Please design the rail below the loudspeaker grille of a wooden table radio: 5,000 a year, polished, in full view.

x is from the middle, y back from the front datum, z up from the table.

- It fits between two pillars at x ±144, from z 3 to z 72. Each has 8 mm dowels at y 14, z 28 and 56, standing out 16 mm.
- The 12 mm floor, top at z 15, has its front edge at y 17. Glue blocks stand on it against your back face, at y 23.
- Two 6 mm control shafts pass at x ±101, z 44, and must not touch.
- A 2.5 mm square border wire lies along the top front edge. Its back face is at y 7 at the ends and curves forward to y −3 in the middle.
- Three upright U-shaped bars, 12 mm wide, from y 12 to 23, stand in the top at x 0 and ±25.5.
- The loudspeaker board screws to your back at x ±115, z 63, with 2.9 mm screws reaching 12.5 mm in.

The set may be lifted by this rail: 46 N.

The border wire sets the curve, so the front is bowed by 10 mm: the rail is 18 mm thick at the ends and 28 mm in the middle. I rout it from planed walnut with the grain along its length, drill it in a jig and lacquer it with the cabinet.

At the ends, an 8 mm dowel hole in 18 mm leaves 5 mm of wood on each side. The holes are 17 mm deep, which leaves 1 mm for glue. Four dowels share the 46 N lift at about 12 N each, and the floor's glue joint helps.

A rebate 2.5 mm high and 2 mm deep seats the border, which then stands 0.5 mm proud. Behind it, three notches 12.4 mm wide and 5 mm deep take the bars. The lower back edge is rebated 6 mm for the floor.

The shaft holes are 12 mm, 3 mm clear all round. Pilots of 2.1 mm go 15 mm in and stop more than 6 mm short of the front. The lower front edge is rounded to 3 mm.

CAD program (OpenSCAD, mm):

```openscad
// Apron.

$fn = 96;

WIDTH = 454;
DEPTH = 252;
FOOT_H = 3;
BAY_X = 144;
EDGE_R = 3;
PLY = 12;
REBATE = 6;
FLOOR_Z = FOOT_H + PLY;
DOWEL_D = 8;
DOWEL_HOLE = 17;
DOWEL_Y = 14;
DOWEL_ZS = [28, 56, 181];
PILOT = 2.1;
PILOT_DEEP = 15;
SILL_Z = 72;
RAIL_END_Y = 5;
RAIL_MID_Y = -5;
RAIL_BACK = 23;
APRON_DOWELS = [for (i = [0:1]) DOWEL_ZS[i] - SILL_Z];
BEAD = 2.5;
BEAD_SUNK = 2;
BAR_Y = 18;
BAR_XS = [-25.5, 0, 25.5];
BAR_SUNK = 5;
BAR_NOTCH = 12.4;
BAFFLE_XS = [-115, 115];
BAFFLE_EDGE = 9;
KNOB_X = 101;
KNOB_Z = 44;
APRON_HOLE = 12;

// Radius of the bow, from its chord and rise
BOW_RISE = RAIL_END_Y - RAIL_MID_Y;
BOW_R = (BAY_X * BAY_X + BOW_RISE * BOW_RISE) / (2 * BOW_RISE);
BOW_FN = 1440;
BOW_SWEEP = 20;
BOW_DEEP = 40;

eps = 0.01;

// The straight ends and back of the rail, open to the front.
module bay() {
    translate([-BAY_X, RAIL_MID_Y - 1])
        square([2 * BAY_X, RAIL_BACK - RAIL_MID_Y + 1]);
}

// The rail seen from above.
module bow(inset = 0) {
    intersection() {
        bay();
        translate([0, RAIL_MID_Y + BOW_R + inset])
            circle(BOW_R, $fn = BOW_FN);
    }
}

// Section through the rail below the bead, with its lower front edge rounded.
module rail_section(height) {
    hull() {
        translate([BOW_R - BOW_DEEP, -height])
            square([BOW_DEEP - EDGE_R, height - BEAD]);
        translate([BOW_R - EDGE_R, -height + EDGE_R])
            circle(EDGE_R, $fn = 96);
        translate([BOW_R - EDGE_R, -BEAD - 1])
            square([EDGE_R, 1]);
    }
}

// A bowed rail; the face toward the grille is z = 0.
module make_rail(height, dowels) {
    difference() {
        union() {
            intersection() {
                translate([0, RAIL_MID_Y + BOW_R, 0])
                    rotate([0, 0, 270 - BOW_SWEEP / 2])
                        rotate_extrude(angle = BOW_SWEEP, $fn = BOW_FN)
                            rail_section(height);
                translate([0, 0, -height - 1])
                    linear_extrude(height + 2)
                        bay();
            }
            translate([0, 0, -BEAD - 1])
                linear_extrude(BEAD + 1)
                    bow(BEAD_SUNK);
        }

        // notches
        for (x = BAR_XS)
            translate([x, RAIL_BACK, -BAR_SUNK])
                linear_extrude(BAR_SUNK + eps)
                    hull()
                        for (s = [-1, 1])
                            translate([0, s * (RAIL_BACK - BAR_Y)])
                                circle(d = BAR_NOTCH);

        // dowel holes
        for (s = [-1, 1], z = dowels)
            translate([s * (BAY_X + eps), DOWEL_Y, z])
                rotate([0, -s * 90, 0])
                    cylinder(h = DOWEL_HOLE + eps, d = DOWEL_D);

        // pilots
        for (x = BAFFLE_XS)
            translate([x, RAIL_BACK + eps, -BAFFLE_EDGE])
                rotate([90, 0, 0])
                    cylinder(h = PILOT_DEEP + eps, d = PILOT);
    }
}

module rebate() {
    translate([-WIDTH / 2, RAIL_BACK - REBATE, -SILL_Z])
        cube([WIDTH, 2 * REBATE, FLOOR_Z]);
}

module knob_holes() {
    for (s = [-1, 1])
        translate([s * KNOB_X, 0, KNOB_Z - SILL_Z])
            rotate([90, 0, 0])
                cylinder(h = 2 * DEPTH, d = APRON_HOLE, center = true);
}

difference() {
    make_rail(SILL_Z - FOOT_H, APRON_DOWELS);
    rebate();
    knob_holes();
}
```
